- The visible front of a battery drawer at the tail of a floor scrubber. People pull the drawer by it and knock against it.
- Datum: outer face, centre line, and the top of the tray's floor.
- Tray: steel, 398 mm wide outside, sides 142 mm high; its open end carries the front.
- The drawer slides into a box with inner walls at ±212 mm, whose rear edge is 22 mm ahead of the face.
- Grip: a bought snap-in unit for a 126 x 24 mm opening in 2 mm sheet, centred 36 mm up.
- Latch bolt: 6 x 20 mm, upright, its axis 12 mm ahead of the face, passing down through the drawer's lower edge.
- Pull: about 90 N to break two magnets free; the drawer weighs about 23 kg.
- Room: 220 mm to each side, 170 mm up, 15 mm down.
- Splashes; 150 a year.

The grip's snaps ask for 2 mm sheet, so I take 2 mm S235, which also welds to the steel tray. A flat panel of that thickness would drum and show a sharp edge. I bend a flange forward on all four sides, 19 mm deep over the face. It stiffens the panel and hides the gap to the box, with 3 mm left before the box's edge.

The front measures 424 x 165 mm, as wide as the box's opening. The flanges stop short of each other at the corners, so the blank bends on a plain press brake and needs no corner welds.

The latch bolt crosses the lower flange, which therefore has a notch 24 mm wide, open to the edge. It leaves 2 mm at the bolt's ends and 1 mm behind it. At 150 a year laser and brake need no tool. Powder coat goes on after welding.

The part in CadQuery (millimetres):

```python
"""Drawer front. x points to the tail and z up; the outer face is at x = 220, the centre line at y = 0, and the top of the tray's floor at z = 58."""

import cadquery as cq

DRAWER_FACE, DRAWER_HALF, DRAWER_Z, GRIP = 220, 212, (50, 215), (132, 28, 94)
LATCH_X = 208
LATCH_BOLT = (6, 20)


def block(x0, x1, y0, y1, z0, z1):
    return cq.Workplane("XY").box(x1 - x0, y1 - y0, z1 - z0, centered=False).translate((x0, y0, z0))


(z0, z1), face, lip = DRAWER_Z, DRAWER_FACE - 2, DRAWER_FACE - 19

# front with the top and bottom flanges
flanges = (
    block(lip, DRAWER_FACE, 6 - DRAWER_HALF, DRAWER_HALF - 6, z0, z1)
    .edges("|Y and >X").fillet(4)
    .cut(
        block(lip, face, 6 - DRAWER_HALF, DRAWER_HALF - 6, z0 + 2, z1 - 2)
        .edges("|Y and >X").fillet(2)
    )
)

# front with the side flanges
sides = (
    block(lip, DRAWER_FACE, -DRAWER_HALF, DRAWER_HALF, z0 + 6, z1 - 6)
    .edges("|Z and >X").fillet(4)
    .cut(
        block(lip, face, 2 - DRAWER_HALF, DRAWER_HALF - 2, z0 + 6, z1 - 6)
        .edges("|Z and >X").fillet(2)
    )
)

# openings for the grip and the latch bolt
grip = block(
    face - 1, face + 3,
    -GRIP[0] / 2 + 3, GRIP[0] / 2 - 3,
    GRIP[2] - GRIP[1] / 2 + 2, GRIP[2] + GRIP[1] / 2 - 2,
).edges("|X").fillet(1)
latch = block(
    lip - 2, LATCH_X + LATCH_BOLT[0] / 2 + 1,
    -LATCH_BOLT[1] / 2 - 2, LATCH_BOLT[1] / 2 + 2,
    z0 - 1, z0 + 3,
).edges("|Z").fillet(1)

result = flanges.union(sides).cut(grip).cut(latch)
```
